Inside a robot's chest, a 72 g depth camera, 90 × 25 mm and 25 mm deep, has to sit close behind its window. It is carried on a 3 mm sheet panel; the window's frame begins about 37 mm ahead of the panel's front face. The camera has two M3 threads in its back, 6 mm deep and 22.5 mm to each side of its centre, and a USB-C socket in the middle; the panel has matching screw holes and a 20 mm hole for the plug. Twenty are needed a year.

The camera is 25 mm deep and has about 37 mm of room, so a spacer of 11 mm brings its face to 36 mm and leaves about 1 mm before the window's frame.

One block does this better than two loose sleeves, which a fitter would have to hold in line behind the camera. It is 60 × 24 mm, within the outline of the camera's back, with 3.4 mm holes for the two M3 screws. These pass through panel and block from behind: an 18 mm screw less 3 and 11 mm leaves 4 mm of thread in the camera, short of its 6 mm depth.

An 18 mm hole in the middle lets the USB plug through. The load is only the camera's weight, so printed PA12 is ample, and it needs no tooling.

CAD program (CadQuery, mm):

```python
"""Camera seat."""

import cadquery as cq

CLEAR = {2: 2.4, 2.5: 2.9, 3: 3.4, 4: 4.5, 5: 5.5, 6: 6.6, 8: 9}

CAMERA_SCREW = 22.5
CAMERA_SEAT = 11

block = (
    cq.Workplane("XZ")
    .rect(60, 24)
    .extrude(CAMERA_SEAT)
    .edges("|Y")
    .fillet(4)
    .faces("<Y")
    .workplane(origin=(0, 0, 0))
    .pushPoints([(CAMERA_SCREW, 0), (-CAMERA_SCREW, 0)])
    .hole(CLEAR[3])
    .faces("<Y")
    .workplane(origin=(0, 0, 0))
    .hole(18)
)

result = block
```
